Beginners will fly this 18.7 g quadcopter into walls at 0.7 m/s. Design the piece that keeps one rotor's blades clear; it must take the 4.6 mJ alone and come off by hand.

Datum: motor axis on the body's seam, x outward along the arm, z up, mm. The blades sweep R15.5 between z 9.6 and 11.6; the hub's top is at z 13.1.

The R4.95 pod has a socket each side of the arm line: floor z 0, 1.35 high, in to x −2.0. Its inner face is at y 2.80, but from x 2.5 outward the pod's wall stands out to y 3.40 as a catch. Its outer face runs from y 4.03 at x 0.5 to 3.65 at the end. The Ø6.0 motor lies between. An outer loop, 5.9 wide, reaches R6.2 and z 2.2.

Stay below z 17 and within R27. We need 800,000 a year.

This is a spring before it is a fence. The rail, at R21, leaves 4.65 mm to the blade tips. At an estimated 0.55 N/mm, 4.6 mJ bends it √(2 x 4.6 / 0.55) = 4.1 mm at about 2.3 N. Stress is estimated at 26 MPa, so I choose PA6 for its strength and toughness, injection moulded. Both figures need a test.

Two struts, 1.8 x 1.3 mm and 74 degrees apart, run low under the blades and then turn up to the rail. The rail covers 102 degrees and ends in balls, so no sharp end faces a hand.

The feet pass the loop with 0.1 mm to spare and end in 0.8 mm wide pegs beside the motor. A square notch, 0.32 mm deep, drops over the wall's edge. A pull closes the fork and tightens the catch; spreading the struts frees it. A tab on the rail rises to z 14, so an overturned craft rests there and not on its hubs.

CAD program (CadQuery, mm):

```python
"""Guard."""

from math import atan2, cos, radians, sin, tan
import cadquery as cq

POD_R = 4.95
LUG_AT = 3.4
LUG_R = 2.2
CATCH = 0.3
LOOP_T = 0.9
LOOP_R0 = LUG_AT + LUG_R - CATCH
LOOP_R1 = LOOP_R0 + LOOP_T
RAIL_R, RAIL_Z, RAIL_W, RAIL_H, RAIL_SWEEP, RAIL_NECK, BALL_D = 21, 10.2, 1.7, 1.45, 51, 44, 2.25
TAB_FOOT, TAB_TIP, TAB_TOP, TAB_T = 3.3, 1.7, 14.0, 0.9
STRUT_ANGLE, STRUT_W, STRUT_T, STRUT_START, STRUT_KNEE, STRUT_BEND, STRUT_BLEND = 37, 1.8, 1.3, 7.6, 17.0, 4.6, 0.8
PEG_Y, PEG_W, PEG_TIP_W, PEG_TIP, PEG_TAPER_X = 3.05, 0.8, 0.55, -1.9, -0.8
PEG_SHOULDER = 0.5
PEG_LEAD = 0.3
PEG_LEAD_L = 0.5
NOTCH_X = 2.45
NOTCH = 0.32
NOTCH_L = 1.25
STRUT_LINE = [(STRUT_START, STRUT_T), (STRUT_KNEE, STRUT_T), (RAIL_R - RAIL_W / 2 + 0.1, RAIL_Z)]  # its upper face


def rail_section(angle, size=1):
    a = radians(angle)
    plane = cq.Plane(origin=(RAIL_R * cos(a), RAIL_R * sin(a), RAIL_Z), xDir=(cos(a), sin(a), 0), normal=(sin(a), -cos(a), 0))
    profile = cq.Sketch().rect(RAIL_W * size, RAIL_H * size).vertices().fillet(0.55 * size)
    return cq.Workplane(plane).placeSketch(profile)


# rail, narrowing to the ball at its end
rail = rail_section(0).revolve(RAIL_NECK, (-RAIL_R, 0, 0), (-RAIL_R, 1, 0))
neck = rail_section(RAIL_NECK).add(rail_section(RAIL_SWEEP - 1, 0.6)).loft()
ball = (
    cq.Workplane("XY")
    .sphere(BALL_D / 2)
    .translate((RAIL_R, 0, RAIL_Z))
    .rotate((0, 0, 0), (0, 0, 1), RAIL_SWEEP)
)

# strut, drawn along x and then turned into place
(knee, low), (rim, high) = STRUT_LINE[1:]
rise = atan2(high - low, rim - knee)
bend = STRUT_BEND * tan(rise / 2)
path = (
    cq.Workplane("XZ")
    .moveTo(*STRUT_LINE[0])
    .lineTo(knee - bend, low)
    .tangentArcPoint((knee + bend * cos(rise), low + bend * sin(rise)), relative=False)
    .lineTo(rim, high)
)
w = STRUT_W / 2
strut = (
    cq.Workplane("YZ", origin=(STRUT_START, 0, 0))
    .polyline([(-w, STRUT_T), (-w, STRUT_T - 0.5), (0.3 - w, 0), (w - 0.3, 0), (w, STRUT_T - 0.5), (w, STRUT_T)])
    .close()
    .sweep(path, transition="transformed")
)

# its blend into the rail
blend_profile = (
    cq.Sketch()
    .rect(2 * STRUT_BLEND, STRUT_W + 2 * STRUT_BLEND - 0.1)
    .push([(-STRUT_BLEND, side * (w + STRUT_BLEND - 0.05)) for side in (1, -1)])
    .circle(STRUT_BLEND, mode="s")
)
blend = (
    cq.Workplane(cq.Plane(origin=(rim, 0, high), xDir=(cos(rise), 0, sin(rise)), normal=(-sin(rise), 0, cos(rise))))
    .workplane(offset=-0.05)
    .center(-RAIL_H / 3, 0)
    .placeSketch(blend_profile)
    .extrude(-0.7)
)
turn = radians(STRUT_ANGLE)
strut = strut.rotate((0, 0, 0), (0, 0, 1), STRUT_ANGLE)
blend = blend.rotate((0, 0, 0), (0, 0, 1), STRUT_ANGLE)

# its foot runs beside the pod's loop and ends in the notch and the peg
inner, outer = (
    (STRUT_START * cos(turn) - side * w * sin(turn), STRUT_START * sin(turn) + side * w * cos(turn))
    for side in (-1, 1)
)
foot = (
    cq.Workplane("XY")
    .polyline([
        inner, outer, (NOTCH_X, POD_R - 0.05), (PEG_SHOULDER, POD_R - 0.2), (PEG_SHOULDER, PEG_Y + PEG_W),
        (PEG_TAPER_X, PEG_Y + PEG_W), (PEG_TIP, PEG_Y + PEG_TIP_W), (PEG_TIP, PEG_Y + 0.2), (PEG_TIP + PEG_LEAD_L, PEG_Y),
        (NOTCH_X, PEG_Y), (NOTCH_X, PEG_Y + NOTCH), (NOTCH_X + NOTCH_L, PEG_Y + NOTCH), (NOTCH_X + NOTCH_L + NOTCH, PEG_Y),
        (LOOP_R1, PEG_Y),
    ])
    .close()
    .extrude(STRUT_T)
)
lead_in = (  # lead-in above and below
    cq.Workplane("XZ")
    .polyline([
        (PEG_TIP, PEG_LEAD), (PEG_TIP + PEG_LEAD_L, 0), (STRUT_KNEE, 0),
        (STRUT_KNEE, STRUT_T), (PEG_TIP + PEG_LEAD_L, STRUT_T), (PEG_TIP, STRUT_T - PEG_LEAD),
    ])
    .close()
    .extrude(STRUT_KNEE, both=True)
)
foot = foot.intersect(lead_in)

half = rail.union(neck).union(ball).union(strut).union(blend).union(foot)

# tab in the middle of the rail
tab = (
    cq.Workplane("XY", origin=(RAIL_R, 0, RAIL_Z))
    .rect(TAB_T + 0.2, TAB_FOOT)
    .workplane(offset=TAB_TOP - RAIL_Z)
    .rect(TAB_T - 0.1, TAB_TIP)
    .loft()
    .faces(">Z")
    .edges("<Y or >Y")
    .fillet(0.8)
)

guard = half.union(half.mirror("XZ")).union(tab)

result = guard
```
